In each joint of a suction arm this member takes up to 4 N m from a slip clutch, through the joint's air-released lock, to the cap that turns the moving housing; 600 are needed a year. Heights count from its thrust bearing's face (bore 35 mm): the clutch stack begins 3 mm below, with steel discs of 49 mm and two friction discs whose eight 7.95 mm wide tabs reach 54.4 mm diameter and end 9 mm below, inside a 56 mm bore closed by a ring 16 mm below. Above, it clears six fixed screw heads that reach down to 1.7 mm within a 32 mm circle, passes a fixed 14 mm bore from 10.6 to 27 mm and a piston's 14 mm bore from 28.5 to 33.6 mm that moves 0.8 mm each way, holds down a spring plate at 37 mm against 453 N, enters the cap's 12 mm hexagon from 39.5 to 44.5 mm and then its 8 mm bore, into which an air drilling opens from 47 to 50 mm, and must bring air at 5.5 bar from that bore to the gap between 27 and 28.5 mm.

I make the clutch cup and the shaft one piece, so no joint between them can add play. It is turned from 42CrMo4. The torque is light, but the spring plate's 453 N bears on a circlip groove only 0.25 mm deep, about 42 MPa on its shoulder.

The cup is 55 mm outside and 50 inside, with eight 8 mm slots that leave the tabs 0.05 mm. Their mouths are chamfered to lead the discs in, and the rim stops 1 mm short of the closing ring. A low 34.9 mm step centres the thrust washer.

The shaft is 13.9 mm, with an O-ring groove in each of the two bores. Its hexagon is 12.02 mm across flats, a press fit in the cap, so a reversal loses nothing there. The 7.8 mm tip only carries a seal. A 3 mm bore runs down from it to a 1.5 mm cross port in the middle of the air gap.

CAD program (build123d, mm):

```python
"""Drive member, with its cup downward. z = 0 lies 11 mm above the thrust bearing's face."""

from functools import cache
from math import cos, radians, sin, tan
from build123d import *

JOINT_D = 74
LEAD = 0.5                  # lead-in chamfer
PLAY = 0.05                 # comes off shafts and spigots
PRESS = 0.02
THRUST_BORE = 35
THRUST_TOP = -7
THRUST_T = 4
SHAFT_D, SHAFT_BORE = 14, 3
CUP_D, CUP_BORE, CUP_FLOOR, CUP_RIM = 55, 50, -14, -26
CUP_SLOTS, CUP_SLOT_W = 8, 8
PISTON_FLOOR = 16
PISTON_LOW = 17.5
SHAFT_RING_Z = 26
SHAFT_SEALS = (10, 20.2)
TIP_SEAL = 34.9
SOCKET_LOW = 28.5
SOCKET_TOP = 33.5
TIP_AF = 12
TIP_D = 8
CUT = Mode.SUBTRACT


def polar(r, angle):
    return r * cos(radians(angle)), r * sin(radians(angle))


def facing(at, way):
    """A place whose z axis points along way."""
    return Plane(origin=at, z_dir=way).location


def on_rim(angle, z, r=JOINT_D / 2):
    return facing((*polar(r, angle), z), (*polar(1, angle), 0))


def spun(profile):
    return Solid.revolve(Face(Wire.make_polygon([(r, 0, z) for r, z in profile])), 360, Axis.Z)


class Turned(BasePartObject):
    """A profile of (radius, height) revolved about z."""

    def __init__(self, profile, mode=Mode.ADD):
        super().__init__(spun(profile), mode=mode)


class Drilled(Turned):
    """A hole down from z = 0 that ends in the drill's point."""

    def __init__(self, d, depth, point=140):
        super().__init__([(0, 0), (d / 2, 0), (d / 2, -depth), (0, -depth - d / 2 / tan(radians(point / 2)))], CUT)


def hexagon(across, corner=0):
    with BuildSketch() as shape:
        RegularPolygon(across / 2, 6, major_radius=False)
        if corner:
            fillet(shape.vertices(), corner)
    return shape.sketch


def groove(d, root, z, width):
    """The four corners of a groove in a profile that runs upward."""
    return [(d / 2, z - width / 2), (root / 2, z - width / 2), (root / 2, z + width / 2), (d / 2, z + width / 2)]


SHAFT_R, TIP_R = SHAFT_D / 2 - PLAY, TIP_D / 2 - 0.1      # the hexagon centres the shaft; its tip only carries a seal
CUP_BACK, HEX_LOW, HEX_TOP, TIP_TOP = THRUST_TOP - THRUST_T, SOCKET_LOW - 0.2, SOCKET_TOP - 0.3, TIP_SEAL + 1.7
WASHER_PILOT_R, CROSS_PORT_Z = THRUST_BORE / 2 - PLAY, (PISTON_FLOOR + PISTON_LOW) / 2
MEMBER_GROOVES = [(11.7, SHAFT_SEALS[0], 2), (11.7, SHAFT_SEALS[1], 2), (13.4, SHAFT_RING_Z + 0.45, 1.1)]
MEMBER_PROFILE = [(0, CUP_FLOOR), (CUP_BORE / 2, CUP_FLOOR), (CUP_BORE / 2, CUP_RIM + LEAD), (CUP_BORE / 2 + LEAD, CUP_RIM), (CUP_D / 2, CUP_RIM), (CUP_D / 2, CUP_BACK),
                  (WASHER_PILOT_R, CUP_BACK), (WASHER_PILOT_R, CUP_BACK + 0.9), (WASHER_PILOT_R - 0.3, CUP_BACK + 1.2), (SHAFT_R, CUP_BACK + 1.2),
                  *[p for root, z, w in MEMBER_GROOVES for p in groove(2 * SHAFT_R, root, z, w)], (SHAFT_R, HEX_TOP - 0.8), (SHAFT_R - 0.8, HEX_TOP), (TIP_R, HEX_TOP),
                  *groove(2 * TIP_R, 6.4, TIP_SEAL, 1.4), (TIP_R, TIP_TOP - 0.3), (TIP_R - 0.3, TIP_TOP), (0, TIP_TOP)]


@cache
def make_drive_member():
    """Slotted clutch cup and hollow shaft in one. The cap is pressed onto its hexagon, with the cup's floor on an anvil, and then has no play."""
    half = CUP_SLOT_W / 2
    with BuildPart() as member:
        Turned(MEMBER_PROFILE)
        with BuildSketch(Plane.XY.offset(HEX_LOW)):
            Circle(SHAFT_D)
            add(hexagon(TIP_AF + PRESS, 1.2), mode=CUT)
        extrude(amount=HEX_TOP - HEX_LOW, mode=CUT)
        with BuildPart(mode=Mode.PRIVATE) as slot:
            with BuildSketch(Plane.YZ):
                side = [(half + LEAD, CUP_RIM), (half, CUP_RIM + LEAD), (half, CUP_FLOOR)]
                Polygon(*side, *[(-y, z) for y, z in side[::-1]], align=None)
            extrude(amount=4, both=True)
        with PolarLocations(CUP_BORE / 2, CUP_SLOTS):
            add(slot.part, mode=CUT)
        with Locations((0, 0, TIP_TOP)):
            Drilled(SHAFT_BORE, TIP_TOP - PISTON_FLOOR + 1)
        with Locations(on_rim(0, CROSS_PORT_Z, SHAFT_R)):
            Drilled(1.5, SHAFT_R)
    return member.part


result = make_drive_member()
```
